Sealed tray of the mower's front body; 4,000 yearly. Datum: x right, y forward of the drive axle, z above ground.

- Joint housing: flange at y 64, axis z 115, spigot 42, four screws on 64 circle, O-ring.
- Cover: seam z 148, x ±200, y 72–413, foam-sealed. Its screws, from below, enter bosses ending at (±40,96,191), (±38,282,191), (±126,358,173), (±66,376,173), (±150,309,173).
- Caster stems: (±166,338), bearings 22x7 at z 113 and 148.
- Motor cup: vertical, 66.5 to 67.7 across where it passes z 117, (0,200), travels 45; bellows cuff grips 81 across, z 107–117.
- Lift guide: (±46,122,155), (±52,160,155).
- Guards below: (±57,106,85), (±57,240,85), (±94,298,113).
- Bumper links: 8.2 mm eyes, (±164,386), (0,423), z 121–141.
- Board: (±40,367,125), (±40,397,125). Sensor: (-38.5,139,97.5), (-15.5,139,97.5). Coils 11 across: (±96,338). Vent 12: (0,342).

Lifted by the rear, 66 N hangs 170 ahead of the joint. Hose jets.

So many seats in one sealed piece call for a moulding. PA6-GF30 is stiff enough for the bearing seats and holds tapping screws. Walls are 4 mm, with 1.5 degrees of draft.

The guards' levels set the floor: z 85 in the narrow rear part, stepping up to z 113 in front, under the wings. The cover's screws are reached through hollow towers that are open below, so no loose screw lies inside the sealed space. A sleeve of the same kind, 75 mm inside, surrounds the motor cup, and its outside takes the bellows cuff. Six ribs in it stand 0.8 to 1.4 mm off the cup and catch it when the blade is knocked.

Each caster tower has two seats of 21.8 mm, a press fit for the bearings, and four bracing ribs.

When the mower is lifted, the upper joint screws take 66 x 170 / (2 x 45) = 125 N each, into ribbed bosses. Only this port needs a slide in the mould.

The part in build123d (millimetres):

```python
"""Front chassis."""

import functools
import math
from build123d import *

WALL = 3
HULL = 4
DRAFT = 1.5
PRESS = 0.2
PILOT, CLEAR, BOSS, SCREW_WELL = 3.3, 4.6, 8.4, 9.5  # for tapping screws 4.2
SMALL_PILOT = 2.3
SMALL_BOSS = 6
BOSS_DEPTH = 14
RIM_T = 4  # sealing flange
GROOVE_W = 3
FOAM_SQUEEZED = 2
AXLE_Z = 115
FLANGE_PCD = 64
ORING_CORD = 2
ORING_SEAT = 1.6
HOUSING_FACE = 64
HOUSING_D = 42
NOSE = [(75, 72, 16), (78, 284, 55), (200, 294, 38), (200, 368, 42), (60, 400, 24), (44, 413, 20)]
SEAM_Z, WING_FLOOR, SUMP_FLOOR, SUMP_END = 148, 113, 85, 258
CHASSIS_INSET, NOSE_GASKET_INSET = 2.5, 2
NOSE_SCREWS = [(s * x, y, z) for s in (1, -1) for x, y, z in ((40, 96, 191), (38, 282, 191), (126, 358, 173), (66, 376, 173), (150, 309, 173))]
FRONT_BOARD_Y = 382
FRONT_BOARD_Z = 125
FRONT_BOARD_HOLES = [(x, y) for x in (-40, 40) for y in (-15, 15)]
COILS = [(96, 338), (-96, 338)]
COIL_D = 11
HALL_HOLE_X = 11.5
HOME_Z = 97.5
FRONT_VENT = (0, 342)
GUARD_SCREWS = [(57, 106, SUMP_FLOOR), (57, 240, SUMP_FLOOR), (94, 298, WING_FLOOR)]
LINK_X, LINK_Z, LINK_H = 164, 121, 20
SIDE_LINK, MID_LINK = (386, 427), (423, 450)  # y of the posts on chassis and bumper
LINK_POST_D = 8.4
BLADE_Y = 200
WELL_D, WELL_TOP, WELL_RIBS, WELL_RIB_R = 75, 117, 6, 34.6  # the ribs catch the cup when the blade is knocked
LIFT_Y = 139
GUIDE_X = 27
GUIDE_Z = 155
GUIDE_POSTS = [(s * x, y) for s in (1, -1) for x, y in ((46, 122), (52, 160))]
CASTER_X = 166
CASTER_Y = 338
UPPER_BEARING_Z = 148
B608 = (8, 12.5, 22, 7)  # bore, inner ring, outside, width


def tan(degrees):
    return math.tan(math.radians(degrees))


def polar(r, degrees, x=0, y=0):
    return x + r * math.cos(math.radians(degrees)), y + r * math.sin(math.radians(degrees))


def circle_of(d, count, start=45, x=0, y=0):
    return [polar(d / 2, start + 360 / count * k, x, y) for k in range(count)]


def both(half):
    """The whole of a symmetric outline."""
    return [*half, *[(-x, y, r) for x, y, r in reversed(half) if x]]


def rect(w, l, r, x=0, y=0):
    return [(x + a * w / 2, y + b * l / 2, r) for a, b in ((1, -1), (1, 1), (-1, 1), (-1, -1))]


def drawn_in(corners, inset, z=0):
    """Each corner of an outline that is drawn in by inset: its point and radius, the ways into it and out of it, and its turn."""
    for before, here, after in zip(corners[-1:] + corners[:-1], corners, corners[1:] + corners[:1]):
        p = Vector(*here[:2], z)
        a, b = (p - Vector(*before[:2], z)).normalized(), (Vector(*after[:2], z) - p).normalized()
        turn, na, nb = math.atan2(a.cross(b).Z, a.dot(b)), Vector(-a.Y, a.X), Vector(-b.Y, b.X)
        yield p + (na + nb) * (inset / (1 + na.dot(nb))), max(here[2] - math.copysign(1, turn) * inset, 0.4), a, b, turn


def outline(corners, inset=0, z=0):
    """A face at height z through rounded corners, drawn in by inset."""
    arcs = []
    for p, r, a, b, turn in drawn_in(corners, inset, z):
        run = r * math.tan(abs(turn) / 2)
        centre = p - a * run + Vector(-a.Y, a.X) * math.copysign(r, turn)
        arcs.append((p - a * run, centre + (p - centre).normalized() * r, p + b * run))
    edges = [e for arc, then in zip(arcs, arcs[1:] + arcs[:1]) for e in (Edge.make_three_point_arc(*arc), Edge.make_line(arc[2], then[0]))]
    return Face(Wire(edges))


def drafted(corners, z0, z1, inset=0, draft=DRAFT):
    """An outline extruded from z0 to z1, narrowing by its draft."""
    with BuildPart() as solid:
        loft([outline(corners, inset, z0), outline(corners, inset + abs(z1 - z0) * tan(draft), z1)], ruled=True)
    return solid.part


def post(x, y, z0, z1, d, draft=0.6):
    """A round boss or cored hole from its root z0 to its end z1, where it is d across."""
    plane = Plane((x, y, z0), x_dir=(1, 0, 0), z_dir=(0, 0, z1 - z0))
    if not draft:
        return Solid.make_cylinder(d / 2, abs(z1 - z0), plane)
    return Solid.make_cone(d / 2 + abs(z1 - z0) * tan(draft), d / 2, abs(z1 - z0), plane)


def pin(x, y, z0, z1, d):
    return post(x, y, z0, z1, d, 0)


def pilot(x, y, z0, z1, d=PILOT):
    """A cored hole for a tapping screw, d across at its mouth z0."""
    return post(x, y, z0, z1, d - 2 * abs(z1 - z0) * tan(0.52), 0.52)


def block(x0, x1, y0, y1, z0, z1):
    return Solid.make_box(x1 - x0, y1 - y0, z1 - z0, Plane((x0, y0, z0)))


def across(profile, inset=0, half=260):
    """A side view (y, z, radius) extruded across the mower."""
    with BuildPart() as solid:
        extrude(Plane.YZ * outline(profile, inset, -half), amount=2 * half, dir=(1, 0, 0))
    return solid.part


REARWARD = Plane.XZ  # x, height, depth behind the axle
FLANGE_HOLES = circle_of(FLANGE_PCD, 4)
FLOOR_RIBS = [rect(2.2, 80, 0.5, 22, 314), rect(2.2, 80, 0.5, -22, 314), rect(270, 2.2, 0.5, 0, 316)]  # under the wings
CASTERS = [(CASTER_X, CASTER_Y), (-CASTER_X, CASTER_Y)]
LINKS = [(LINK_X, *SIDE_LINK), (-LINK_X, *SIDE_LINK), (0, *MID_LINK)]


def hull(inset, lift, top=SEAM_Z, draft=DRAFT):
    """The chassis as a solid, drawn in by inset and with its floors raised by lift."""
    floors = [(40, SUMP_FLOOR, 1), (SUMP_END, SUMP_FLOOR, 6), (SUMP_END + 8, WING_FLOOR, 6), (480, WING_FLOOR, 1), (480, 205, 1), (40, 205, 1)]
    return drafted(both(NOSE), top, SUMP_FLOOR - 6, inset - (top - SEAM_Z) * tan(draft), draft) & across(floors, lift)


def port(wall_at, face, bore):
    """A sealed opening along z, with four bosses for a flange: what is added, and what is cored out."""
    seat = bore + 2.6 * ORING_CORD
    solid = [post(0, 0, wall_at, face, seat + 2.8), *[post(x, y, wall_at, face, BOSS) for x, y in FLANGE_HOLES]]
    solid += [Rot(0, 0, a) * drafted(rect(FLANGE_PCD - 4, 2.4, 0.5), wall_at, face - 2, 0, 0.6) for a in (45, -45)]
    cored = [post(0, 0, face, wall_at - 5, bore - 0.2, 0.5), pin(0, 0, face - ORING_SEAT, face, seat), *[pilot(x, y, face, wall_at + 0.4) for x, y in FLANGE_HOLES]]
    return solid, cored


def gasket_path(corners, inset, width, z0, z1):
    return drafted(corners, z0, z1, inset - width / 2, 0) - drafted(corners, z0, z1, inset + width / 2, 0)


@functools.cache
def chassis_body(t):
    with BuildPart() as body:
        add(hull(CHASSIS_INSET + t, t, SEAM_Z + 60))
        add(block(-250, 250, 0, 500, SEAM_Z + t, 250), mode=Mode.SUBTRACT)
    return body.part


def chassis_towers(t):
    """Hollow towers, open below: wells for the cover's screws, posts for the guide block, and the sleeve round the motor cup."""
    floor = lambda y: (SUMP_FLOOR if y < SUMP_END else WING_FLOOR) - 1 + t / 2
    towers = [post(x, y, floor(y), z - WALL + t, SCREW_WELL + 1.7 * t) for x, y, z in NOSE_SCREWS]
    towers += [post(x, y, floor(y), GUIDE_Z - BOSS_DEPTH - 3 + t, 5 + 1.7 * t) for x, y in GUIDE_POSTS]
    return [*towers, post(0, BLADE_Y, floor(BLADE_Y), WELL_TOP - WALL + t, WELL_D + 2 * t, 1)]


def chassis_port():
    return REARWARD.location * Pos(0, AXLE_Z), port(-NOSE[0][1] - CHASSIS_INSET - 2.5, -HOUSING_FACE, HOUSING_D + 0.6)


# Bosses
floor, seat, width = WING_FLOOR + HULL, B608[2] - PRESS, B608[3]
guard_bosses = [(s * x, y, z) for x, y, z in GUARD_SCREWS for s in (1, -1)]
board_bosses = [(x, FRONT_BOARD_Y + y, floor, FRONT_BOARD_Z) for x, y in FRONT_BOARD_HOLES] + [(s * HALL_HOLE_X - GUIDE_X, LIFT_Y, SUMP_FLOOR + HULL, HOME_Z) for s in (1, -1)]
at_pivot, (solid, cored) = chassis_port()
with BuildPart() as chassis:
    add(chassis_body(0))
    add(drafted(both(NOSE), SEAM_Z, SEAM_Z - RIM_T, -1))
    add([drafted(rect(16, 22, 6, x, y - 3), SEAM_Z, SEAM_Z - RIM_T) for x, y, _ in LINKS])  # lugs for the bumper's links
    add(chassis_body(HULL), mode=Mode.SUBTRACT)
    add(gasket_path(both(NOSE), NOSE_GASKET_INSET, GROOVE_W, SEAM_Z - FOAM_SQUEEZED, SEAM_Z), mode=Mode.SUBTRACT)
    add([drafted(rib, floor - 1, floor + 8, 0, 0.6) & chassis_body(HULL / 2) for rib in FLOOR_RIBS])
    add(chassis_towers(WALL))
    add([*chassis_towers(0), post(0, BLADE_Y, WELL_TOP - WALL - 1, WELL_TOP + 1, WELL_D - 0.14, 1)], mode=Mode.SUBTRACT)
    well_rib = drafted(rect(5, 3, 1, WELL_RIB_R + 2.5), WELL_TOP, SUMP_FLOOR + HULL, 0, 0.6)
    add([Pos(0, BLADE_Y) * Rot(0, 0, 360 / WELL_RIBS * k + 90) * well_rib for k in range(WELL_RIBS)])
    add([pin(x, y, z - WALL - 1, z, CLEAR) for x, y, z in NOSE_SCREWS], mode=Mode.SUBTRACT)
    add([post(x, y, GUIDE_Z - BOSS_DEPTH - 1, GUIDE_Z, BOSS) for x, y in GUIDE_POSTS] + [post(x, y, z + 1, z + BOSS_DEPTH + 2, BOSS) for x, y, z in guard_bosses])
    add([pilot(x, y, GUIDE_Z, GUIDE_Z - BOSS_DEPTH) for x, y in GUIDE_POSTS] + [pilot(x, y, z, z + BOSS_DEPTH) for x, y, z in guard_bosses], mode=Mode.SUBTRACT)
    add([post(x, y, z0 - 1, z1, SMALL_BOSS) for x, y, z0, z1 in board_bosses] + [post(x, y, floor - 1, floor + 10, COIL_D + 4) for x, y in COILS])
    add([pilot(x, y, z1, z1 - 8.5, SMALL_PILOT) for x, y, _, z1 in board_bosses] + [post(x, y, floor + 10, floor, COIL_D + 0.1, 0.5) for x, y in COILS], mode=Mode.SUBTRACT)
    for x, y in CASTERS:  # a tower with two bearing seats, braced by ribs
        add(post(x, y, floor - 1, UPPER_BEARING_Z + width, seat + 5))
        add([Pos(x, y) * Rot(0, 0, a) * drafted(rect(12, 2.4, 0.5, 17), floor - 1, SEAM_Z - 6, 0, 0.6) for a in (0, 90, 180, 270)])
        add([pin(x, y, WING_FLOOR, WING_FLOOR + width, seat), post(x, y, WING_FLOOR, UPPER_BEARING_Z, seat - 2.6), pin(x, y, UPPER_BEARING_Z, UPPER_BEARING_Z + width, seat)], mode=Mode.SUBTRACT)
    for x, y, _ in LINKS:
        add([post(x, y, SEAM_Z - 1, LINK_Z + LINK_H, LINK_POST_D + 2), post(x, y, LINK_Z + LINK_H, LINK_Z, LINK_POST_D - 0.3)])
        add(pilot(x, y, LINK_Z, SEAM_Z - 2), mode=Mode.SUBTRACT)
    add([at_pivot * s for s in solid])
    add([*[at_pivot * s for s in cored], pin(*FRONT_VENT, WING_FLOOR, floor, 12)], mode=Mode.SUBTRACT)

result = chassis.part
```
